Three electric locks sit one above the other behind the drawers of a hospital cabinet. This part holds them off the rear wall at the right depth. Datum: the wall's inner face on the cabinet's centre line; heights from the cabinet's lower edge, in mm.

- The locks' backs lie 10 off the wall. Each is 34 wide and held by two M4 screws, at heights 73 and 95, 217 and 239, 361 and 383. The screws reach 4 behind the locks' backs.
- The wall is 1 mm stainless sheet. The floor's flange covers it up to 21, and it ends at 439.
- A cable splitter begins 29 to one side of the centre line.
- A 200 N tug at a locked drawer pulls with about 400 N at that lock's lower screw.
- Locks must be replaceable from the front.
- 500 a year.

Three separate brackets would each have to be placed in height. One post fixes all six screw positions in a single blank, so only one piece has to be set when it is welded in.

A hat section gives the depth of 10 mm and leaves a hollow behind its crown for nuts and screw tips. The screws reach 4 mm in, which leaves 6 to the wall. The crown is 27 mm wide. With its flanges the post is 54, so it stops 2 mm short of the splitter.

In 1.5 mm sheet a tapped M4 would have two turns. I drill six 5.4 mm holes for clinch nuts instead, and the locks then come off from the front. The nuts must be the hardened kind made for stainless sheet, as common ones are too soft to press into 304. Their hold under 400 N is to be tested.

The post runs from 26 to 431, and its flanges are spot welded along that height, so a tug spreads into the thin wall. 304 matches the wall and needs no finish.

CAD program (OpenSCAD, mm):

```openscad
/* Lock post. Its origin lies on the wall's inner face and centre line, at the post's lower end, 26 above the cabinet's lower edge; y points to the front.
CABINET_Z, DRAWER_Z, POST_Z, STRIKER_Z and LOCK_NUT_Z are heights over the floor on which the robot stands. */

$fn = 96;
eps = 0.01;

CLINCH_HOLE = 5.4;  // hole for a self-clinching M4 nut
CABINET_Z = 394;
FRONT_GAP = 3;
PLINTH_H = 28;
FRONT_H = 141;
DRAWER_Z = [for (k = [0:2]) CABINET_Z + PLINTH_H + FRONT_GAP + k * (FRONT_H + FRONT_GAP)];
POST_Z = [420, 825];
LOCK_HAT = [27, 12, 10];
HAT_T = 1.5;
BOX_UP = 8;
LOCK_SCREWS = [34, 56];

STRIKER_Z = [for (z = DRAWER_Z) z + BOX_UP];
LOCK_NUT_Z = [for (z = STRIKER_Z, up = LOCK_SCREWS) z + up];

half = LOCK_HAT[0];
crown = LOCK_HAT[1];
depth = LOCK_HAT[2];

// The space behind the sheet, with bends of inner radius HAT_T.
module hollow() {
    offset(r = HAT_T) offset(r = -3 * HAT_T) offset(delta = 2 * HAT_T) {
        translate([-crown, -depth]) square([2 * crown, 2 * depth - HAT_T]);
        translate([-half - depth, -depth]) square([2 * (half + depth), depth]);
    }
}

// The section of the bent sheet.
module hat() {
    intersection() {
        difference() {
            offset(r = HAT_T) hollow();
            hollow();
        }
        translate([-half, -1]) square([2 * half, depth + 2]);
    }
}

difference() {
    linear_extrude(height = POST_Z[1] - POST_Z[0]) hat();
    for (z = LOCK_NUT_Z)
        translate([0, 0, z - POST_Z[0]])
            rotate([-90, 0, 0])
                cylinder(d = CLINCH_HOLE, h = depth + eps);
}
```
